Heights are from the floor, widths from the kiosk's middle.

- The outer front of a coffee kiosk below its worktop. It carries two hatch frames and the order panel, 6 kg in all. 120 a year.
- Worktop: underside at 1090 mm, 1500 mm wide, front corners of 175 mm radius. The skin continues that outline.
- Frame: upright tubes touch its inside at 559 mm either side. They are drilled for M6 studs on the skin at 220, 600 and 980 mm, and two cross tubes for one each in the middle, at 130 and 1070 mm. Its ends take M5 screws into posts, 209.5 mm behind the front, at 220, 600 and 980 mm; the posts are true to ±1 mm.
- Side doors begin 225.5 mm behind the front.
- Hatch openings: 196 x 180 mm, 402 mm either side, centred at 893 mm. Frame screws (2.9 mm, from behind) 105 mm either side of each centre, at 762 and 952 mm.
- Order panel: 4.2 mm screws from behind at ±100 (1018 mm), ±250 and ±380 (1040 mm). Cables at 0 and 203 mm left, 1034 mm up, in bushes for 20 mm holes.
- An earth wire ends inside on an M4 stud, 200 mm right of the middle and 950 mm up.
- Hide the wheels, but stay 50 mm off the floor.
- Customers touch its edges.

Customers see this piece first, so I make front and both corners from one sheet without a seam: 1.5 mm DC01, cut flat by laser, about 1790 x 1030 mm. The corners are rolled to 175 mm outside. No press tool is needed at 120 a year.

It reaches from 60 mm above the floor to the worktop. Its ends stop 222.5 mm behind the front, just short of the doors.

The two openings are 197 x 181 mm, 0.5 mm larger all round than the hatch frames' own, so the steel edge stays hidden behind them. The screws of hatch frames and order panel pass from inside, so neither can be undone from outside. At the ends, 7.5 mm holes for M5 take up the posts' ±1 mm.

Screws at the ends alone would let the wide front bow off the frame. So eight M6 x 50 studs are projection-welded to its inside, three at each upright tube and two in the middle, and pass through the tubes to nuts. The M4 earth stud is welded on too. All are masked before coating, so that the threads stay clean and the earth wire meets bare metal. The program leaves the studs out.

Edges that a hand can meet, hatch openings included, are ground 0.5 mm at 45° before powder coating, since the sheet is too large to tumble.

The part in build123d (millimetres):

```python
"""Front skin. z counts from the floor, and y from the middle of the kiosk's depth, so that the front lies at -725."""

import math
from functools import cache
from build123d import *

SIDE, CORNER = 750, 175
FRONT, REAR = -725, 725  # depth
SKIRT = 60
COUNTER = 1090
SHEET = 1.5
TUBE = 40
BAY = 607
HALF = TUBE / 2
REAR_Y = REAR - SHEET - HALF
FORE_Y = REAR_Y - 2 * BAY
STUD_Z = (220, 600, 980)
SKIN_SCREW_Y = FORE_Y - 5
WAY = 20
LOOSE = {4: 6, 5: 7.5, 6: 9}
FASCIA_Z = 1106
READER_X = -203
FASCIA_SCREWS = [(s * x, z) for s in (-1, 1) for x, z in ((100, -88), (250, -66), (380, -66))]  # from behind
FASCIA_WAY_Z = -72  # cable holes in the skin
SKIN_END = FORE_Y + 8
HATCH_X = 402
BEZEL_Z = 867
OPENING = (196, 180)
OPENING_Z = 893
OPENING_R = 14
BEZEL_SCREWS = [(x, z) for x in (-105, 105) for z in (-105, 85)]  # from behind
CLEAR = {2: 2.4, 2.5: 2.9, 3: 3.4, 4: 4.5, 5: 5.5, 6: 6.6, 8: 9}
X, Y, Z = Vector(1, 0, 0), Vector(0, 1, 0), Vector(0, 0, 1)
FROM_BASE = (Align.CENTER, Align.CENTER, Align.MIN)
CUT = Mode.SUBTRACT


def both(half, middle=0):
    return (middle - half, middle + half)


def boss(d, points, way, length, mode=Mode.ADD):
    with Locations(*[Plane(p, z_dir=way) for p in points]):
        Cylinder(d / 2, length, align=FROM_BASE, mode=mode)


def hole(d, points, way, depth):
    boss(d, points, way, depth, CUT)


def pad(plane, size, r, depth, at=((0, 0),), mode=Mode.ADD):
    """Rounded rectangles on a plane, extruded along its normal."""
    with BuildSketch(plane) as outline:
        with Locations(*at):
            RectangleRounded(size[0], size[1], r)
    extrude(outline.sketch, amount=depth, dir=plane.z_dir, mode=mode)


def bent(plane, line, t, width):
    """Bent sheet along a middle line of (u, v) or (u, v, inside radius); the radius is t if none is given."""
    points = [Vector(p[0], p[1]) for p in line]
    lefts = [Z.cross((b - a).normalized()) for a, b in zip(points, points[1:])]
    mitres = [lefts[0], *((a + b) / (1 + a.dot(b)) for a, b in zip(lefts, lefts[1:])), lefts[-1]]
    with BuildSketch(plane) as section:
        Polygon(*[p + m * t / 2 for p, m in zip(points, mitres)], *[p - m * t / 2 for p, m in zip(points, mitres)][::-1], align=None)
        for k in range(1, len(line) - 1):
            inside = mitres[k] * math.copysign(t / 2, lefts[k - 1].cross(lefts[k]).Z)
            r = line[k][2] if len(line[k]) > 2 else t
            fillet(section.vertices().sort_by_distance(points[k] + inside)[0], r)
            fillet(section.vertices().sort_by_distance(points[k] - inside)[0], r + t)
    extrude(section.sketch, amount=width, dir=plane.z_dir)


def upright(points, y):
    return [(x, y, z) for x, z in points]


def front_at(y):
    """The plane of x and z at that y; its normal points to the customer."""
    return Plane.XZ.offset(-y)


def wrap_line(inset, t, end):
    """The middle line of a sheet that wraps the front and its two round corners."""
    x, y, r = SIDE - inset - t / 2, FRONT + inset + t / 2, CORNER - inset - t
    return [(-x, end), (-x, y, r), (x, y, r), (x, end)]


def bezel_screws(side):
    return [(side * HATCH_X + x, BEZEL_Z + z) for x, z in BEZEL_SCREWS]


@cache
def make_front_skin():
    with BuildPart() as part:
        bent(Plane.XY.offset(SKIRT), wrap_line(0, SHEET, SKIN_END), SHEET, COUNTER - SKIRT)
        pad(front_at(FRONT + SHEET), (OPENING[0] + 1, OPENING[1] + 1), OPENING_R, SHEET, [(x, OPENING_Z) for x in both(HATCH_X)], CUT)
        hole(CLEAR[3], upright(bezel_screws(-1) + bezel_screws(1), FRONT), Y, SHEET)
        hole(CLEAR[4], [(x, FRONT, FASCIA_Z + z) for x, z in FASCIA_SCREWS], Y, SHEET)
        hole(WAY, [(x, FRONT, FASCIA_Z + FASCIA_WAY_Z) for x in (0, READER_X)], Y, SHEET)
        hole(LOOSE[5], [(-SIDE, SKIN_SCREW_Y, z) for z in STUD_Z], X, 2 * SIDE)  # its ends spring over the frame's width, 1.5 with 15 N
    return part.part


result = make_front_skin()
```
